Three poles for infusion bags stand on top of an instrument's tower, and this piece closes the tower beneath them. Datum: flat front x = 0, middle y = 0, in mm.

- Tower wall below: flat front, corners of radius 6, sides and rear of radius 130 about (80, 0). At the front and sides the wall is welded on; at the rear a removable cover ends 1 below.
- Poles: 17.46 across, with a spigot 10.96 x 5 and an M8 screw and washer from below, at (64, 0) and (89, ±97).
- Beside each pole a sliding rod passes down through a bush with an M14 x 1 thread, fitted from below, at (46.5, 0) and (81.3, ±81.3).
- Each pole carries 30 N, 64 from its axis. A push of 69 N may act on one pole, 246 above the top.
- Hands and cloths pass over the edge.
- 150 a year.

The push on a pole decides this plate: 69 x 246 = 17 N m enters through one small seat. I choose 6 mm aluminium 5052-H32, laser-cut, which welds well.

The pole's hole and the bush's hole are 17.5 mm apart, with 5 mm of metal between them. A 60 mm section through both keeps 35 mm. With half the moment on each side it sees 8,500/(35 x 6²/6) = 40 MPa, low enough for this alloy away from the weld.

Six millimetres also suit the fittings. The 5 mm spigot ends 1 mm short of the underside, so the washer clamps the plate and not the pole. The M14 x 1 thread gets six turns, of which the bush fills about four.

The pole seats are 11 mm and reamed after welding, because welding can move them. The upper edge has a radius of 3 mm for hands and cloths.

The model, in CadQuery:

```python
"""Tower top."""

import math
import cadquery as cq


def sin(a):
    return math.sin(math.radians(a))


def cos(a):
    return math.cos(math.radians(a))


TOWER_X = 80
TOWER_R = 130
TOP_T = 6
TOP_R = 3
NOSE_R = 6
NOSE_FLAT = 3
HANGERS = [(89, 97, 64, 0), (64, 0, 0, 0), (89, -97, -64, -127)]  # x, y, turn, and how far the hook is let down
SPIGOT = (11, 5)
HOOK_X = 17.5
BUSH_THREAD = (14, 1)
LEAD_IN = 0.4

NOSE_REACH = math.hypot(TOWER_R - NOSE_R, NOSE_FLAT)
NOSE_ANGLE = math.degrees(math.acos((NOSE_R - TOWER_X) / NOSE_REACH) - math.atan2(NOSE_FLAT, TOWER_R - NOSE_R))  # where the round ends
NOSE_Y = math.sqrt(NOSE_REACH ** 2 - (TOWER_X - NOSE_R) ** 2)
HOOK_HOLES = [(x - HOOK_X * cos(turn), y - HOOK_X * sin(turn)) for x, y, turn, _ in HANGERS]


def nose(angle):
    """A point on the small corner's round."""
    return NOSE_R + NOSE_R * cos(angle), NOSE_Y + NOSE_R * sin(angle)


side_x, side_y = TOWER_X + TOWER_R * cos(NOSE_ANGLE), TOWER_R * sin(NOSE_ANGLE)
corner_x, corner_y = nose(NOSE_ANGLE)
mid_x, mid_y = nose((NOSE_ANGLE + 180) / 2)

# round sides, two small corners and the flat front
top = (
    cq.Workplane("XY")
    .moveTo(0, NOSE_Y)
    .threePointArc((mid_x, mid_y), (corner_x, corner_y))
    .lineTo(side_x, side_y)
    .threePointArc((TOWER_X + TOWER_R, 0), (side_x, -side_y))
    .lineTo(corner_x, -corner_y)
    .threePointArc((mid_x, -mid_y), (0, -NOSE_Y))
    .close()
    .extrude(-TOP_T)
    .faces(">Z").edges().fillet(TOP_R)
)

# fitted holes, each with a lead-in, and the holes for the hooks' bushes
top = (
    top.faces(">Z").workplane(origin=(0, 0, 0))
    .pushPoints([(x, y) for x, y, _, _ in HANGERS])
    .cskHole(SPIGOT[0], SPIGOT[0] + 2 * LEAD_IN, 90)
    .pushPoints(HOOK_HOLES)
    .hole(BUSH_THREAD[0])
)

result = top
```
